In a tray folder, a shaft with two paddles hangs below a travelling crossbeam. This plate joins them; one goes at each end of the beam. The datum is the shaft's axis, with x positive upstream.

- Beam end: a flange with M10 screws at x = -195 and -25, heights 635 and 715 mm.
- Shaft end: one plate takes a bearing housing (56 mm spigot, four M6 on a 74 mm circle, at 45 degrees), the other a gearmotor (56 mm pilot, four M6 on the same circle, at 0 degrees, screwed from behind). Both plates must be alike.
- On the downstream edge, at x = -270, a cable bracket has two M6 screws at heights 435 and 475.
- Loads: 60 N m at peak from the motor, and 207 N on each shaft end.
- The drive that moves it all gives 480 N, so weight counts.
- 80 a year.

Weight and true bores settle the material: 20 mm aluminium plate, milled. It comes to about 9.6 kg; the same plate in steel would weigh 28 kg, and the drive would have to accelerate the difference twice over.

Strength isn't the issue. Beside the windows, 207 N at up to 480 mm plus 60 N m makes 160 N m. Carried by the outer strips, 272 mm apart, that is 590 N, or under 1 MPa. The thickness is there for stiffness, for the M6 threads and to seat the 56 mm pilots squarely.

One bore with eight holes serves both ends: four tapped M6 at 45 degrees for the housing, four of 6.6 mm between them for the motor's screws. The plates are therefore identical.

The plate is 320 mm wide and narrows to 110 mm round the shaft. Three windows take out metal that does little. The bracket's two M6 holes are tapped 18 mm deep into the edge.

CAD program (CadQuery, mm):

```python
"""Head plate. The shaft's axis lies along Y at x = 1060, z = 770, not at the origin; the plate's mid-thickness is at y = 0."""

import cadquery as cq

CLEAR = {3: 3.4, 4: 4.5, 5: 5.5, 6: 6.6, 8: 9, 10: 11, 12: 13.5, 20: 22}
SEATS = {50: (90, 20, 110, 186), 25: (52, 15, 62, 95, 78, 6), 20: (47, 14, 56, 90, 74, 6)}  # 6210, 6205, 6204: outside, width; spigot, flange, bolt circle, screw
PLATE_T = 20
FOLD_Z = 770
REAR_X = 1060
GANTRY_X = 950
YOKE = (120, 120, 3)
YOKE_Z = 1445
HEAD_X_SPAN = (790, 1110)
HEAD_BOLTS = [(GANTRY_X + x, YOKE_Z + z) for x in (-85, 85) for z in (-40, 40)]
LUG_BOLT_Z = (1205, 1245)


def window(u, v, radius=8):
    return (
        cq.Workplane("XZ")
        .center(sum(u) / 2, sum(v) / 2)
        .rect(u[1] - u[0], v[1] - v[0])
        .extrude(PLATE_T, both=True)
        .edges("|Y")
        .fillet(radius)
    )


x0, x1 = HEAD_X_SPAN
top = YOKE_Z + YOKE[1] / 2
*_, spigot, _, bolt_circle, m = SEATS[20]

plate = (
    cq.Workplane("XZ")
    .polyline([
        (x0, 850), (REAR_X - 60, 820), (REAR_X - 60, FOLD_Z - 55), (x1, FOLD_Z - 55),
        (x1, top), (x0 + 40, top), (x0 + 40, 1300), (x0, 1270),
    ])
    .close()
    .extrude(PLATE_T / 2, both=True)
    .edges("|Y")
    .fillet(10)
)

for z in (900, 1060):
    plate = plate.cut(window((x0 + 35, x0 + 125), (z, z + 120), 12))
plate = plate.cut(window((x1 - 110, x1 - 60), (900, 1250), 12))

# The bore and tapped holes for the housing, with holes for the motor's screws between them.
plate = (
    plate.faces("<Y")
    .workplane(origin=(REAR_X, 0, FOLD_Z))
    .hole(spigot)
    .polarArray(bolt_circle / 2, 45, 360, 4)
    .hole(m)
    .polarArray(bolt_circle / 2, 0, 360, 4)
    .hole(CLEAR[m])
)
plate = plate.faces("<Y").workplane(origin=(0, 0, 0)).pushPoints(HEAD_BOLTS).hole(CLEAR[10])

lug_holes = (
    cq.Workplane("YZ", origin=(x0, 0, 0))
    .pushPoints([(0, z) for z in LUG_BOLT_Z])
    .circle(6 / 2)
    .extrude(18)
)
plate = plate.cut(lug_holes)

result = plate
```
